In a small plastic fibre plug the cable's yarn needs a firm core to be clamped on. Zero is the face that carries the plug's spring, 1.7 mm inside and 2.4 outside. Plastic is moulded round the piece from zero to 9.35: first a tongue only 3.2 by 3.45 outside, up to 1.25, then a body at least 4.47 square. The joint between tongue and body needs stiffening. From 9.35 a 6.5 long sleeve clamps yarn, 0.08 thick, onto the piece; its bore is 3.1 when closed. A 1.4 tube slides through the middle and ends at 14.0. The cable pulls with 50 N, and 20 N acts sideways at the sleeve's far end. Quantity: 500,000 a year.

Clamping and side load would make plastic creep, so the post is C360 brass, turned, grooved, drilled and parted off in one set-up.

The first 4.0 mm is a stem 2.4 in diameter. That leaves 0.4 of plastic round it in the 3.2 tongue, and it bridges the joint at 1.25. Its end face, 2.4 over 1.7, matches the spring. Behind it the post is 3.0, up to its end at 14.05, with a 1.7 bore for the tube.

Three grooves, 0.6 wide and 0.15 deep, lock it in the plastic. Their flanks total about 4 mm², so 50 N gives 12 MPa. Three more behind 9.35 hold the yarn. At the first of these, 20 N on a 5.7 lever gives 114 / 1.63 = 70 MPa, which brass bears easily. The rear edge is chamfered to spare the yarn.

The model, in CadQuery:

```python
"""LC crimp post."""

import cadquery as cq

EDGE = 0.2
RIB_PITCH = 1.3
RIB_GROOVE = 0.6
RIB_DEPTH = 0.15
RIB_START = 0.8
LC_FERRULE_Z = -1.8
LC_FERRULE_FREE = 4.95
HOUSING_L = 11.2
LC_BARREL_HEX_L = 2
LC_SPRING = dict(wire=0.35, outer=2.4, active_coils=7, free_length=6.9, fitted_length=4.9)
LC_BARREL_Z = LC_FERRULE_Z + LC_FERRULE_FREE
LC_SPRING_Z = LC_BARREL_Z + LC_BARREL_HEX_L
POCKET_Z = LC_SPRING_Z + LC_SPRING["fitted_length"]
SEAM = 0.1
REAR_L = 8.1
LC_REAR_Z = HOUSING_L + SEAM
LC_POST_D, LC_POST_L, LC_POST_BORE, LC_STEM_D, LC_STEM_L = 3, 4.7, 1.7, 2.4, 4  # the stem stiffens the tongue across the seam, and seats the spring
LC_BOOT_Z = LC_REAR_Z + REAR_L
LC_POST_IN = LC_BOOT_Z - POCKET_Z


def section(*corners):
    """Half section of a round piece, from (diameter, z) corners."""
    return cq.Workplane("XZ").polyline([(d / 2, z) for d, z in corners]).close()


def ribs(d, start=0, flank=0):
    """Contour of a crimp post's three grooves or, with a flank, of what is crimped into them."""
    root, starts = d - 2 * RIB_DEPTH, [start + RIB_START + RIB_PITCH * i for i in range(3)]
    return [corner for z in starts for corner in ((d, z), (root, z + flank), (root, z + RIB_GROOVE - flank), (d, z + RIB_GROOVE))]


end = LC_POST_IN + LC_POST_L
# three grooves key it in the rear body, three hold the yarn
result = section(
    (LC_POST_BORE, 0), (LC_STEM_D, 0), (LC_STEM_D, LC_STEM_L), (LC_POST_D, LC_STEM_L),
    *ribs(LC_POST_D, LC_STEM_L), *ribs(LC_POST_D, LC_POST_IN),
    (LC_POST_D, end - EDGE), (LC_POST_D - 2 * EDGE, end), (LC_POST_BORE, end),
).revolve(360, (0, 0), (0, 1))
```
